Frame for the tilting head of a bench pressure standard. From the piston's vertical axis, x runs across and y to the rear; z is up from the base plate.

- Base: four M5 screws rise 18 mm out of it at x ±107.5, y 52 and 82.
- Bearing blocks: 18 mm wide, centred at x ±47, from y -14 to 86, undersides at z 205. M5 screws at y 14, 58 and 79. The frame must locate them lengthwise.
- Lock screw (M8 x 1, right) and 6 mm stop pin (left): along x at y 0, z 198. Both must be retained, the screw by its waist at x 42 to 50.
- Head: its housing is 62 mm wide and turns over on trunnions along x at y 0, z 215; turning over, it sweeps 62 mm behind the axis. The housing's 92 mm flange hangs at z 182.5 to 186 and swings up in front of the blocks.
- Weight: a 168 mm disc on the axis, z 26 to 70, removed forwards.
- Levelling knobs: 36 mm, at x ±145, y 110.
- Loads: 57 N down; the lock spreads the bearings with about 250 N (estimate).
- 200 a year, indoors.

The frame must reach round a 168 mm weight and hold the head out in front. Milled from solid, it would start as a 256 x 207 x 104 mm block of 14.9 kg, mostly chips. At 200 a year a sand casting pattern is the better spend, in A356. Draft is 1.5°, and the top and bottom are cast with stock and machined.

Side walls about 9 mm thick at the front edge stand 206 mm apart. The 8 mm back web has a window, because the weight reaches y 84 and the web starts at 82. A 70 mm slot through the top lets the head swing.

Two arms, 24 x 17 mm at the root, carry the blocks. The lock's 250 N, 30 mm from the arm's support, gives 250 x 30 / 1,120 mm³ = 7 MPa. Their depth leaves 3 mm of metal above the M8 thread.

A 2 mm ledge at y 86 stops the blocks, so the trunnions land over the lock screw. M4 threads from the arms' front ends take set screws that retain the lock screw and pin.

The part in build123d (millimetres):

```python
"""Yoke."""

from collections import namedtuple
from math import copysign, radians, tan
from build123d import *

Thread = namedtuple("Thread", "d pitch start end")
POINT = tan(radians(20)) / 2  # length of a 140 degree drill point, in diameters
CASE_W = 430
CASE_D = 350
YOKE_H, YOKE_FRONT, YOKE_BACK, YOKE_WEB, YOKE_STOCK, DRAFT = 205, 30, 90, 8, 3.5, 1.5
ARM_X, ARM_FRONT, ARM_W, ARM_H = 47, -14, 24, 17  # width and height at the root
YOKE_SCREWS, YOKE_TAP = [(x, y) for x in (-107.5, 107.5) for y in (52, 82)], Thread(5, 0.8, 0, 20)
LEDGE_H = 2
BLOCK_BACK = 86
BLOCK_SCREWS = (14, 58, 79)
ARM_TAP = Thread(5, 0.8, YOKE_H, YOKE_H - ARM_H)
AXIS_H = 10
LOCK_R = 17  # lock screw and stop pin, under the trunnions' axis
LOCK_Z = YOKE_H + AXIS_H - LOCK_R
LOCK_AXIS, PIN_AXIS = (Plane((0, 0, LOCK_Z), z_dir=(s, 0, 0)) for s in (1, -1))
LOCK_TAP, PIN_D = Thread(8, 1, ARM_X + 10, ARM_X - 10), 6
KEEPERS = [Plane((x, ARM_FRONT, LOCK_Z), z_dir=(0, -1, 0)) for x in (-ARM_X, ARM_X)]
KEEPER_TAP = Thread(4, 0.7, 0, ARM_FRONT)


def core(thread):
    return round(thread.d - thread.pitch, 1)


def past(thread, pitches):
    """The z that lies so many pitches beyond a thread's end."""
    return thread.end + pitches * copysign(thread.pitch, thread.end - thread.start)


def turned(z, *steps, on=Plane.XY, mode=Mode.ADD):
    """Revolves, from z on, cylinders (diameter, to z) and cones (diameter, diameter, to z)."""
    points = [(0, z)]
    for *d, to in steps:
        points += [(d[0] / 2, z), (d[-1] / 2, to)]
        z = to
    with BuildSketch(Plane(on.origin, on.x_dir, -on.y_dir)) as section:
        Polygon(*dict.fromkeys(points + [(0, z)]), align=None)
    revolve(section.sketch, Axis(on.origin, on.z_dir), mode=mode)


def bored(z, *steps, on=Plane.XY):
    turned(z, *steps, on=on, mode=Mode.SUBTRACT)


def drilled(d, start, end, on=Plane.XY):
    bored(start, (d, end), (d, 0, end + copysign(POINT * d, end - start)), on=on)


def tapped(thread, on=Plane.XY, blind=True):
    bored(thread.start, (thread.d, thread.end), on=on)
    if blind:
        drilled(core(thread), thread.start, past(thread, 1.6), on)


def yoke_casting():
    """As cast, with stock on top and bottom; it is parted at its back face."""
    back, bottom, top, depth = Plane.XZ.offset(-YOKE_BACK), -YOKE_STOCK, YOKE_H + YOKE_STOCK + 1, YOKE_BACK - YOKE_FRONT
    gap, hanging = ARM_X - ARM_W / 2, (Align.CENTER, Align.MAX)
    with BuildPart() as yoke:
        with BuildSketch(back):
            with Locations((0, top)):
                Rectangle(227, top - bottom, align=hanging)
        extrude(amount=depth, taper=DRAFT)
        with BuildSketch(back):  # buttresses
            Polygon((-128, bottom), (128, bottom), (117, top), (-117, top), align=None)
        extrude(amount=YOKE_WEB, taper=DRAFT)
        with BuildSketch(back.offset(depth)):  # room for the weights
            with Locations((0, YOKE_H - 7)):
                RectangleRounded(206, YOKE_H + 20, 7, align=hanging)
        extrude(amount=YOKE_WEB - depth, taper=DRAFT, mode=Mode.SUBTRACT)
        roots = yoke.edges().filter_by_position(Axis.Y, YOKE_BACK - YOKE_WEB - 0.01, YOKE_BACK - YOKE_WEB + 0.01)
        fillet([e for e in roots if abs(e.center().X) < 115 and 0 < e.center().Z < YOKE_H], 3)
        for width, reach in ((39, depth), (ARM_W, YOKE_BACK - ARM_FRONT)):  # pads, then arms
            with BuildSketch(back):
                with Locations((-gap - width / 2, top), (gap + width / 2, top)):
                    Rectangle(width, top - YOKE_H + ARM_H, align=hanging)
            extrude(amount=reach, taper=DRAFT)
        fillet([e for e in yoke.edges() if e.length > 40 and abs(abs(e.center().X) - 73) < 2 and abs(e.center().Z - YOKE_H + 8) < 2], 2.5)
        chamfer(yoke.edges().group_by(Axis.Y)[0].group_by(Axis.Z)[0], 3)  # clears the housing's flange as it swings
        with BuildSketch(back) as window:
            Polygon((-71, 15), (71, 15), (82, YOKE_H - ARM_H), (-82, YOKE_H - ARM_H), align=None)
            fillet(window.vertices(), 7)
        extrude(amount=YOKE_WEB, taper=-DRAFT, mode=Mode.SUBTRACT)
        with BuildSketch(back):  # the head swings through here
            with Locations((0, YOKE_H)):
                Rectangle(2 * gap, 3 * ARM_H)
        extrude(amount=depth, taper=-DRAFT, mode=Mode.SUBTRACT)
    return yoke.part


with BuildPart() as yoke:
    add(yoke_casting())
    split(bisect_by=Plane.XY)
    split(bisect_by=Plane.XY.offset(YOKE_H + LEDGE_H), keep=Keep.BOTTOM)
    with Locations((0, BLOCK_BACK, YOKE_H)):
        Box(CASE_W, CASE_D, LEDGE_H, align=(Align.CENTER, Align.MAX, Align.MIN), mode=Mode.SUBTRACT)
    for place in YOKE_SCREWS:
        tapped(YOKE_TAP, Plane(place))
    for keeper in KEEPERS:
        tapped(KEEPER_TAP, keeper, blind=False)
        for y in BLOCK_SCREWS:
            tapped(ARM_TAP, Plane((keeper.origin.X, y)), blind=False)
    tapped(LOCK_TAP, LOCK_AXIS, blind=False)
    bored(LOCK_TAP.start, (PIN_D, LOCK_TAP.end), on=PIN_AXIS)

result = yoke.part
```
